- One of two levers that raise a 5.7 kg robot's nose before a jump. It turns with a drum on the rear axle's line.
- Datum: the drum's outer face and axis.
- Drum: pilot 32.96 mm across, 1.5 mm high; six M2 threads at radius 19.5. In front of the pilot sit a bush flange, 32.8 mm across, and a retaining ring, 32.2 mm across, which reaches 3.4 mm from the datum.
- The floor is 76 mm below the axis. The robot's weight acts about 90 mm ahead of it.
- The leg swings through a narrow slot: body covers end 1 mm behind the datum, the heads of two M4 body screws, 49 mm from the axis, end 0.5 mm behind it, and wheel screw heads start 5 mm in front of it.
- The front axle's housing, 22 mm in radius, lies 180 mm ahead.
- Torque about 2.5 N m in use; a clutch slips at 6.8 N m.
- Grit, wet and scraping on concrete.
- 100 a year.

When the tip meets the floor, the weight must lie between it and the rear wheels. The tip is rounded to 5 mm, so with 124 mm of length it touches √(119² - 71²) = 95.5 mm ahead of the axle, past the weight at 90 mm. Below 120 mm it would fall short. The front housing would allow 158 mm.

The slot suits a flat blade. At 3 mm thick it leaves 2 mm to the wheel screws' heads; its back, flat on the drum's face, passes the body screws' heads by 0.5 mm. Countersunk screws keep its face flush, and a 33 mm hole centres it on the drum.

The blade tapers from 47 mm at the boss to 36 mm near the end, then to a rounded tip. The clutch allows only 6.8/0.124 = 55 N there, which strains the blade very little edgewise. Three round windows of 21, 19 and 17 mm therefore take out weight.

I mill it from 7075 plate, so the pilot, countersinks and outline are cut true to each other, and anodise it black.

The model, in CadQuery:

```python
"""Leg."""

import cadquery as cq

LEG_T = 3
CLEARANCE = {2: 2.4, 2.5: 2.9, 3: 3.4, 4: 4.3, 5: 5.3}
SUNK_HEAD = 2.24                                       # ISO 10642, times the thread

DRUM_PILOT = 33
LEG_L, LEG_BOSS_R, LEG_SHOULDER, LEG_SHOULDER_W, LEG_TIP_R, LEG_SCREW_R = 124, 23.5, 101, 36, 6, 19.5
LEG_WINDOWS = ((49, 21), (72, 19), (93, 17))
LEG_SCREW = 2

leg = (
    cq.Workplane("XY")
    .moveTo(0, -LEG_BOSS_R)
    .lineTo(LEG_SHOULDER, -LEG_SHOULDER_W / 2)
    .lineTo(LEG_L, -LEG_TIP_R / 2)
    .lineTo(LEG_L, LEG_TIP_R / 2)
    .lineTo(LEG_SHOULDER, LEG_SHOULDER_W / 2)
    .lineTo(0, LEG_BOSS_R)
    .threePointArc((-LEG_BOSS_R, 0), (0, -LEG_BOSS_R))
    .close()
    .extrude(LEG_T)
)
leg = leg.edges("|Z and >X").fillet(LEG_TIP_R - 1)     # tip
leg = leg.edges("|Z").filter(lambda e: abs(e.Center().x - LEG_SHOULDER) < 0.01).fillet(12)     # shoulders

for x, d in LEG_WINDOWS:
    leg = leg.cut(cq.Workplane("XY").center(x, 0).circle(d / 2).extrude(LEG_T))

# pilot and leg screws
leg = (
    leg.faces(">Z")
    .workplane(origin=(0, 0, LEG_T))
    .hole(DRUM_PILOT)
    .faces(">Z")
    .workplane(origin=(0, 0, LEG_T))
    .polarArray(LEG_SCREW_R, 0, 360, 6)
    .cskHole(CLEARANCE[LEG_SCREW], SUNK_HEAD * LEG_SCREW, 90)
)

result = leg
```
